When the user ejects tips, a foot in the pipette's handle pushes this part 6 mm down. The part takes the manifold's covers along, and they strip the tips. The manifold turns to any angle under the foot.

Heights are from the top of the covers' neck:

- Neck: 28.6 mm outside, in two halves that close from the sides. Its end wall is 1.6 mm thick with a 23.2 mm hole; below it the neck is 25.4 mm inside.
- Foot: presses at +7 mm, from 11.6 to 14.9 mm off the axis.
- Fixed nut: above +7.5 mm.
- Stem: 12 mm, through the middle. The part goes on over its lower end.
- Return spring: 15 mm outside, 0.7 N/mm, 18 mm long when free. It stands on a fixed 16.5 mm neck at -9 mm and must press with about 3 N at rest.

The worst push is 48 N, if eight tips of 6 N stick together. Everything below the nut is autoclaved at 121 °C. Yearly need: 3,000.

The foot may meet the part at any angle of the manifold, so it is a round collar with a flat top.

The covers close round a groove, 23 mm across and 1.7 mm wide, which leaves their end wall 0.1 mm of play. Below the groove, a 25 mm flange reaches 0.9 mm behind that wall. Through it the spring lifts the covers again, with 3 N at rest and 7 N at full stroke (0.7 x 4 and 0.7 x 10).

Above the groove the collar is 28.6 mm across, flush with the neck, and its wall is 4 mm thick. The foot lands on this wall, so the 48 N goes straight down into the covers.

A 2 mm plate at the top seats the spring at +5 mm. Its 12.4 mm hole passes the stem. The bore below is at least 20.3 mm and clears the fixed neck, whose end the collar's lower edge just passes at full stroke.

It is moulded in PP, which can be autoclaved. The groove would lock in a mould that opened along the axis, so the mould opens sideways and slides form the inside.

The model, in FreeCAD:

```python
"""Ejector collar."""

import FreeCAD as App
import Part
from FreeCAD import Vector

WALL = 1.6
PLAY = 0.1
STEM = 12
NECK, NECK_TOP, NECK_LIP, COLLAR_TOP = 28.6, 109, 23, 116


def turned(*profile, start=0):
    """A solid of revolution about z from (diameter, height) corners; heights count from start."""
    points = [Vector(d / 2, 0, z - start) for d, z in profile]
    face = Part.Face(Part.makePolygon(points + points[:1]))
    return face.revolve(Vector(0, 0, 0), Vector(0, 0, 1), 360)


lip, bore = NECK_TOP - WALL - PLAY, NECK_LIP - 2.4
collar = turned((bore, lip - 1.5), (NECK_LIP + 2, lip - 1.4), (NECK_LIP + 2, lip), (NECK_LIP, lip), (NECK_LIP, NECK_TOP), (NECK, NECK_TOP + 0.1), (NECK - 0.4, COLLAR_TOP),
                (STEM + 0.4, COLLAR_TOP), (STEM + 0.4, COLLAR_TOP - 2), (bore - 0.3, COLLAR_TOP - 2), start=NECK_TOP)
circles = [e for e in collar.Edges if isinstance(e.Curve, Part.Circle)]
collar = collar.makeFillet(0.5, sorted(circles, key=lambda e: e.Curve.Radius)[-2:])

result = collar
Part.show(result)
```
